Every 15-degree stop of a hand-turned indexer comes from this plate, which turns with the spindle and must place each stop within 1 arc minute. From the spindle axis and the bearing's rear face, it sits on a 160 h5 spigot and against the inner ring alone, which has twelve M10 threads on 184 mm, one of them facing the plunger at the scale's zero, while the fixed outer ring begins at 228 mm diameter; a 25 mm plunger enters radially 13.5 mm behind that face, its 20-degree wedge 12 mm wide at the end, which stops 137.5 mm from the axis; and 3 mm masks lie 21 mm behind, held by three M6 screws on 228 mm, each in line with a notch. At assembly the plate is turned slightly to match a scale; the plunger's spring seats with 117 N, a brake takes the cutting torque, and the greased room is 300 mm across; 150 a year.

One arc minute at the notches, 141 mm from the axis, is only 0.041 mm, so accuracy and wear decide this part. I turn it from 42CrMo4 and harden it to 50 HRC, because the plunger slides on the flanks at every stop. The bore and the hub's end face are ground in one setting after hardening and the 24 notches are wire cut about the bore, so distortion from the heat reaches neither their spacing nor the bearing's ring.

The bore is ground to its own h5 spigot, 0.005 to 0.02 mm larger; a 160 JS6 bore could come out 0.0125 mm tight, and the plate wouldn't turn freely for setting. It can then sit 0.01 mm off centre, which is 15 seconds at one stop and 29 between opposite stops. The notch flanks match the 20-degree wedge, and the root lies 1.5 mm below the plunger's end, so the wedge seats on both flanks.

There are no dowels. The 11 mm holes give the M10 screws 0.5 mm each way at 92 mm radius, about 0.3 degrees for setting the plate to the scale. A 210 mm hub stands 3 mm proud, touches the inner ring and keeps the 290 mm rim off the fixed one.

The part in CadQuery (millimetres):

```python
"""Master plate. Centred by its bore alone, and turned to the scale's zero before its screws are tightened.

z = 0 is the side that the masks lie on; the hub meets the bearing's rear face at z = 21.
"""

from math import radians, tan
import cadquery as cq

BEARING_BORE = 160
INNER_CIRCLE = 184
BEARING_HOLES = 12
ABUTMENT_D = 210  # spindle and master plate touch the inner ring only
NOTCHES, PLATE_D, PLATE_T, PLATE_HUB_T = 24, 290, 18, 21
WEDGE = 20
TIP_W, TIP_R, ROOT_R = 12, 137.5, 136
MASK_CIRCLE = 228
MASK_START = 30


def notch(ease=0):
    """The outline of the plunger's wedge, from the root of a notch outward."""
    side = [(r, TIP_W / 2 + ease + (r - TIP_R) * tan(radians(WEDGE / 2))) for r in (ROOT_R, PLATE_D / 2 + 2)]
    return [(r, -w) for r, w in side] + side[::-1]


wedge = cq.Workplane("XY").polyline(notch()).close().extrude(PLATE_T).val()
notches = (
    cq.Workplane("XY")
    .polarArray(0, 0, 360, NOTCHES)
    .eachpoint(lambda loc: wedge.moved(loc))
)
hub = cq.Workplane("XY").circle(ABUTMENT_D / 2).extrude(PLATE_HUB_T)

result = (
    cq.Workplane("XY")
    .circle(PLATE_D / 2)
    .extrude(PLATE_T)
    .cut(notches)
    .union(hub)
    .faces(">Z")
    .workplane(origin=(0, 0, PLATE_HUB_T))
    .hole(BEARING_BORE)
    .polarArray(INNER_CIRCLE / 2, 0, 360, BEARING_HOLES)
    .hole(11)
    .polarArray(MASK_CIRCLE / 2, MASK_START, 360, 3)
    .hole(6)
)
```
